Background: this is the beam of a drone's front right arm, between the hinge and the motor mount. x runs outward from its inner end, z up, y to the left when looking outward.

- Sockets: round, 10.1 mm bore, bonded; 16 mm deep at the hinge, 13.5 mm at the motor. Their floors are 146 mm apart.
- Each socket has a 2 mm dowel, 6.5 mm from the beam's end, that reaches to 3.65 mm from the axis. The inner one comes from straight below. The outer one is turned 4.2 degrees from there toward +y, which sets the rotor's tilt.
- A 3.8 mm bundle of wires runs inside and must not touch the dowels.
- Loads, 20 mm beyond the outer end: 11 N of lift, with at most 0.5 mm of bending, and 130 N in a hard landing.
- Cost matters more than the last grams.
- Outdoors; 1,000 a year.

The sockets fix the outside at 10 mm, so stiffness has to come from material and wall. Carbon would be lighter, but aluminium tube is cheaper, and is simply sawn to 146 mm, drilled and anodised.

From the hinge socket's mouth to the load is 150 mm. With a 2 mm wall the second moment is 427 mm⁴, and 11 N bends the tube by 11 x 150³ / (3 x 71,000 x 427) = 0.41 mm. A 1 mm wall would give 0.60 mm and miss the limit.

The landing makes 130 x 150 / 85 = 229 MPa, which calls for 7075-T6 with a yield near 500.

The 6 mm bore passes the wires, and the dowels end inside the wall. Each 2.05 mm dowel hole pierces one wall only. Both are drilled in one jig, so the 4.2 degrees between them does not depend on the fitter.

The model, in OpenSCAD:

```openscad
// Front right tube.

$fn = 96;

TUBE_D = 10;
TUBE_WALL = 2;
DOWEL_FIT = 2.05;
DOWEL_IN = 6.5;
TUBE = 146;
CANT = 4.2;
eps = 0.01;

// Where along the tube each dowel enters, and from which side.
dowel_holes = [[DOWEL_IN, 0], [TUBE - DOWEL_IN, CANT]];

difference() {
    rotate([0, 90, 0])
        cylinder(d = TUBE_D, h = TUBE);
    translate([-eps, 0, 0])
        rotate([0, 90, 0])
            cylinder(d = TUBE_D - 2 * TUBE_WALL, h = TUBE + 2 * eps);
    for (hole = dowel_holes)
        translate([hole[0], 0, 0])
            rotate([180 + hole[1], 0, 0])
                cylinder(d = DOWEL_FIT, h = TUBE_D);
}
```
